In a robot's wrist, the drive of the last axis turns its corners through mitre gears at 90°, and 3,600 of this gear with its shaft are needed a year. Its mate has 16 teeth of module 2, 7.5 mm wide; from the point where the axes cross, ball bearings of 12 mm bore sit at 26 to 34 mm and, in two of the three places, at 52 to 60, with a 1 mm shim ring, chosen from 0.6 to 1.4 mm, before the first. A keyed 12 mm bore follows, a spur gear at 61 to 78 mm that must be held endways, or in the third place a reducer's input at 47 to 81, with the floor of the reducer's slower carrier at 82; the gear runs in grease at up to 3,600 rpm and passes 11 N m at peak.

Gear and shaft are one piece, since a 12 mm bore and keyway would leave little metal under teeth on a 32 mm pitch circle.

At the middle of the teeth, 13.3 mm from the axis, 11 N m make about 820 N. That asks for hard flanks on a tough core, so the steel is 16MnCr5. The blank is turned, the 16 gaps are milled one by one, the teeth are case hardened and the journal is ground.

A 16 mm hub ends at 25 mm, where the shim sets the mesh. From there the journal is 11.98 mm: the bearings slide while the mesh is tried and are bonded afterwards.

A keyseat for a 4 × 4 × 14 key lies at 62 to 76 mm, inside both the spur gear and the reducer's input. A circlip groove at 78 mm holds the spur gear. One gear serves all three places, and the third sets its length: a shaft that ended at 82 mm would touch the floor of the reducer's carrier, and a 0.6 mm shim would push it 0.4 mm further. So the shaft ends at 81 mm, which leaves at least 0.6 mm there and 1.9 mm of shaft beyond the circlip groove.

CAD program (CadQuery, mm):

```python
"""Mitre pinion."""

import math
import cadquery as cq

BOND_PLAY = 0.02  # rings that slide while a mesh is shimmed, and are then bonded with retaining compound


def polar(radius, angle):
    return radius * math.cos(math.radians(angle)), radius * math.sin(math.radians(angle))


class Ring:
    """A bearing, seal or washer."""

    def __init__(self, bore, d, width):
        self.bore, self.d, self.width = bore, d, width

    @property
    def bonded_journal(self):
        return self.bore - BOND_PLAY


class Gear:
    def __init__(self, module, teeth, width):
        self.module, self.teeth, self.width = module, teeth, width

    @property
    def pitch_d(self):
        return self.module * self.teeth


KEYS = {12: (4, 1.8), 14: (5, 2.3), 15: (5, 2.3), 22: (6, 2.8), 32: (10, 3.3)}  # DIN 6885: width, depth in the hub
BEARING_6001 = Ring(12, 28, 8)
BEVEL_BACKLASH = 0.05
PRESSURE = math.radians(20)
CROWN = 0.3  # of the module: turned off the rim of a bevel gear
MITRE = Gear(2, 16, 7.5)
MITRE_RING = Ring(11.5, 18.1, 1)
SHIM = Ring(12.1, 16, 1)
MITRE_BEARINGS, MITRE_KEY, MITRE_CLIP, MITRE_END = (26, 52), (62, 76), 78, 81  # from the apex; the reducer's carrier has its floor at 82
MITRE_HUB = 16


def turned(head, hub_d, shoulder, journal_d, end, edge=0.5):
    """A turned piece along z: the corners of its head, then a hub and a journal with chamfered edges."""
    profile = [
        *head,
        (hub_d / 2, shoulder - edge), (hub_d / 2 - edge, shoulder),
        (journal_d / 2, shoulder), (journal_d / 2, end - edge), (journal_d / 2 - edge, end),
        (0, end), (0, head[0][1]),
    ]
    return cq.Workplane("XZ").polyline(profile).close().revolve(360, (0, 0), (0, 1))


def grooved(clip, start):
    """The groove for a circlip."""
    width = clip.width + 0.1
    return cq.Workplane("XY", origin=(0, 0, start)).circle(clip.d / 2).circle(clip.bore / 2).extrude(width)


def gap_angle(module, teeth, backlash, r):
    """Degrees from the middle of a gap to its involute flank of 20 degrees, at a radius."""
    pitch_r = module * teeth / 2
    roll = math.acos(min(pitch_r * math.cos(PRESSURE) / r, 1))
    return math.degrees((math.pi * module / 2 + backlash) / (2 * pitch_r) + math.tan(roll) - roll - math.tan(PRESSURE) + PRESSURE)


def key_floor(d):
    width, depth = KEYS[d]
    return d / 2 + depth - 0.3 - width


def keyed(d, start, end):
    """A round-ended key on +x of a shaft, or its seat."""
    width = KEYS[d][0]
    return (
        cq.Workplane("YZ", origin=(key_floor(d), 0, (start + end) / 2))
        .slot2D(end - start, width, 90)
        .extrude(width)
    )


def on_cone(gear, mate, height, toe=False):
    """(radius, level from the apex) on a bevel gear's heel or toe, at a height in modules over the pitch cone."""
    angle, reach = math.atan2(gear.teeth, mate.teeth), math.hypot(gear.pitch_d, mate.pitch_d) / 2
    shrink = 1 - toe * gear.width / reach
    return (shrink * (gear.pitch_d / 2 + height * gear.module * math.cos(angle)),
            shrink * (mate.pitch_d / 2 - height * gear.module * math.sin(angle)))


def bevel_head(gear, mate, hub_d):
    """The blank of a bevel gear: toe, face cone, crown and back cone."""
    (tip_r, tip_z), back = on_cone(gear, mate, 1), on_cone(gear, mate, -3)
    crown = on_cone(gear, mate, 1 - CROWN / math.cos(math.atan2(gear.teeth, mate.teeth)))
    return [on_cone(gear, mate, 1, toe=True), (crown[0], tip_z * crown[0] / tip_r), crown, back, (hub_d / 2, back[1])]


def bevel_gap(gear, mate):
    """Straight bevel teeth: the involute gap of the back cone's spur gear, shrinking toward the apex."""
    module, teeth = gear.module, gear.teeth / math.cos(math.atan2(gear.teeth, mate.teeth))
    foot_r = module * max(teeth / 2 * math.cos(PRESSURE), teeth / 2 - 1)
    root_r, over_r = module * (teeth / 2 - 1.25), module * (teeth / 2 + 1.3)
    radii = [foot_r + (over_r - foot_r) * (k / 7) ** 1.5 for k in range(8)]
    flank = [polar(r, gap_angle(module, teeth, BEVEL_BACKLASH * module, r)) for r in radii]
    flank = [(root_r, flank[0][1] * root_r / foot_r - 0.03 * module), *flank]
    heel = []
    for x, y in flank:
        r, z = on_cone(gear, mate, x / module - teeth / 2)
        heel.append((r, y, z))

    def section(size):
        left, right = [[cq.Vector(x, side * y, z) * size for x, y, z in heel] for side in (-1, 1)]
        return cq.Wire.assembleEdges([
            cq.Edge.makeLine(left[0], right[0]),
            cq.Edge.makeLine(right[0], right[1]),
            cq.Edge.makeSpline(right[1:]),
            cq.Edge.makeLine(right[-1], left[-1]),
            cq.Edge.makeSpline(left[:0:-1]),
            cq.Edge.makeLine(left[1], left[0]),
        ])

    return cq.Workplane(obj=cq.Solid.makeLoft([section(0.55), section(1.05)], True))


pinion = turned(
    bevel_head(MITRE, MITRE, MITRE_HUB),
    MITRE_HUB, MITRE_BEARINGS[0] - SHIM.width,
    BEARING_6001.bonded_journal, MITRE_END,
)
pinion = pinion.cut(grooved(MITRE_RING, MITRE_CLIP))

gap = bevel_gap(MITRE, MITRE)
for k in range(MITRE.teeth):
    pinion = pinion.cut(gap.rotate((0, 0, 0), (0, 0, 1), k * 360 / MITRE.teeth))

pinion = pinion.cut(keyed(BEARING_6001.bore, *MITRE_KEY))

result = pinion
```
